- Body and face of a battery wall clock: marks twelve hours, carries the movement, lies flat on the wall.
- Datum: centre of the front face, y towards twelve.
- Movement case, 56 x 56 x 16 mm, corners R6, centred, its back flush with this part's back.
- Its Ø8 threaded bushing stands 9.5 mm forward of the case and takes a rubber washer (1.3 mm squeezed) behind this part, then a 0.5 mm washer and 2.5 mm nut in front.
- A 16 mm wide hanger wraps over the case's top, full depth, and rises to y = 51. This part keeps it upright. An 8 mm screw head slides in front of it, y = 38 to 43.
- A fingertip lifts the cell out backward from the case's lower edge, at x = 0.
- Hands sweep radius 80 mm.
- 18 N downward at the bushing.
- Rooms at 35 to 65% humidity; matches pale solid-wood furniture.
- Limits: 340 mm across, 1.2 kg.
- 400 a year.

The depth comes first: 16 mm of case, 1.3 mm of rubber and a 4.7 mm floor make 22 mm. The nut then sits fully on the thread, with 0.5 mm to spare.

Oiled ash is pale and shows its grain. Three edge-glued boards make a 300 mm disc of about 1.0 kg, routed from the back, then the front.

The pocket is 57 mm square. Its 0.5 mm a side takes the wood's seasonal movement: across the grain, 5 points of moisture at 0.27% each change 57 mm by about 0.8 mm, or 0.4 mm a side. Its R6.5 corners admit a 12 mm cutter. A slot 16.5 mm wide, up to y = 54, guides the hanger and clears the screw head. The grain runs along x, so that width hardly changes.

Below the case, a relief 20 mm wide and 8 mm deep runs to y = -42 for the fingertip.

The hour marks lie between radius 100 and 140 mm, outside the hands. They are half-round grooves, 6 mm wide, so one ball cutter makes them. Both rims are rounded to 2 mm.

The model, in CadQuery:

```python
"""Dial."""

import cadquery as cq

DIAL_D = 300
EDGE_R = 2
DIAL_T = 22  # takes the movement flush, so that the whole back lies on the wall
MARKERS, MARKER_IN, MARKER_OUT, MARKER_W = 12, 100, 140, 6
POCKET_PLAY, CENTRE_HOLE = 0.5, 8.5  # a side round the movement's case; for its bushing
GUIDE_W, GUIDE_TOP = 16.5, 54  # a slot that keeps the hanger under twelve and takes the wall screw's head
RELIEF_W, RELIEF_BOTTOM, RELIEF_DEPTH = 20, -42, 8  # for a finger at the cell
CASE_W = 56
CASE_T = 16
CASE_R = 6
CUSHION_T = 1.5
CUSHION_SQUEEZE = 0.2
POCKET_W, POCKET_R = CASE_W + 2 * POCKET_PLAY, CASE_R + POCKET_PLAY
POCKET_DEPTH = CASE_T + CUSHION_T - CUSHION_SQUEEZE

# Routed in one from three edge-glued boards, grain along x; their flush glue lines are left out
half_l, marker_r = (MARKER_OUT - MARKER_IN) / 2, MARKER_W / 2
marker = (  # half-round groove
    cq.Workplane("XY")
    .moveTo(-half_l, 0)
    .radiusArc((-half_l + marker_r, marker_r), marker_r)
    .lineTo(half_l - marker_r, marker_r)
    .radiusArc((half_l, 0), marker_r)
    .close()
    .revolve(360, (0, 0, 0), (1, 0, 0))
)
markers = (
    cq.Workplane("XY")
    .polarArray((MARKER_IN + MARKER_OUT) / 2, 0, 360, MARKERS)
    .eachpoint(lambda loc: marker.val().moved(loc))
)

back = cq.Workplane("XY", origin=(0, 0, -DIAL_T))
pocket = back.rect(POCKET_W, POCKET_W).extrude(POCKET_DEPTH).edges("|Z").fillet(POCKET_R)
guide = back.moveTo(0, GUIDE_TOP / 2).slot2D(GUIDE_TOP, GUIDE_W, 90).extrude(POCKET_DEPTH)
relief = back.moveTo(0, RELIEF_BOTTOM / 2).slot2D(-RELIEF_BOTTOM, RELIEF_W, 90).extrude(RELIEF_DEPTH)
centre_hole = back.circle(CENTRE_HOLE / 2).extrude(DIAL_T)

dial = (
    cq.Workplane("XY")
    .circle(DIAL_D / 2)
    .extrude(-DIAL_T)
    .edges("%CIRCLE")
    .fillet(EDGE_R)
    .cut(markers)
    .cut(pocket)
    .cut(guide)
    .cut(relief)
    .cut(centre_hole)
)

result = dial
```
